If a breaker is tripped while it closes, a shock absorber has to take the closing spring's 56 J over 13.9 mm. The absorber sits in a bridge plate on two legs, and the legs lead its force down to an axle. You design the leg; both are alike, so 8,000 a year.

From the axle's axis (12.03 mm thick):
- a 6 mm dowel, 12 mm ahead and 3 mm above
- the middle of the bridge's underside, 41.9 mm ahead and 42.7 mm above

The absorber pushes square to the bridge, rearward and 49° down. The bridge is 32 mm wide and 6 mm thick, and must be one with the legs.

The legs straddle a 44 mm wide spring foot on the same axle and dowel. Cams turn from 29 mm off the middle, so each leg has the space from 22 to 29 mm. Axle and dowel are pushed through it at assembly. Indoor use.

The absorber's mean force is 56/0.0139 = 4 kN. Its peak is usually reckoned at 1.5 times that, 6 kN, or 3 kN for each leg. Its line passes about 3.6 mm beside the axle, on the dowel's side. So the axle takes most of the thrust, and the dowel keeps the yoke from tipping: 3 kN × 3.6 mm over 12.4 mm is some 0.9 kN.

I cut the leg from 6 mm S355, which fits the 7 mm space and welds to the bridge. Pressure on the axle is 3,000/(12 × 6) = 42 MPa.

The upper edge is straight, 30 mm long and square to the absorber. The bridge stands flat on it, so the edge takes the thrust and the weld only holds the parts together. From there the leg tapers to the two holes, 12.1 and 6.1 mm for a sliding fit. Below the axle about 3.4 mm of metal is enough, because the load presses on the upper side of the hole.

The part in OpenSCAD (millimetres):

```openscad
// Yoke leg.

$fn = 96;

SIDES = [-1, 1]; // rear and front end of the upper edge
PLAY = 0.1; // play of a running pin
eps = 0.01;

function polar(centre, radius, angle) = centre + radius * [cos(angle), sin(angle)];

DRIVE_PIVOT = [36, 145];
SPRING_FOOT = [108, 21];
FOOT_DOWEL = [96, 24];
DAMPER_STROKE = 15;
DAMPER_CAP_H = 7;
DAMPER_REACH = DAMPER_STROKE + 1 + DAMPER_CAP_H;
DAMPER_WAY = 131;
STRIKE_PIN = polar(DRIVE_PIVOT, 31, 212);
DAMPER = polar(STRIKE_PIN, -5 - DAMPER_REACH, DAMPER_WAY);
YOKE_T = 6;
YOKE_W = 32;
YOKE_SEAT = polar(DAMPER, -55, DAMPER_WAY);

module disc(centre, r) {
    translate(centre) circle(r);
}

module hole(d, centre) {
    translate(centre) cylinder(d = d, h = YOKE_T + 2 * eps, center = true);
}

// The legs straddle the spring's foot, on the same axle and dowel.
// x runs rearward and z up; the axle's axis lies at x = 108, z = 21, and the middle of the leg's thickness at y = 0.
module yoke_leg() {
    corners = [for (s = SIDES)
        polar(polar(YOKE_SEAT, -YOKE_T / 2, DAMPER_WAY), s * (YOKE_W / 2 - 1), DAMPER_WAY + 90)];
    rotate([90, 0, 0])
        difference() {
            linear_extrude(YOKE_T, center = true)
                hull() {
                    polygon([corners[0], corners[1], FOOT_DOWEL]);
                    disc(FOOT_DOWEL, 9);
                    disc(SPRING_FOOT, 9.5);
                }
            hole(12 + PLAY, SPRING_FOOT);
            hole(6 + PLAY, FOOT_DOWEL);
        }
}

yoke_leg();
```
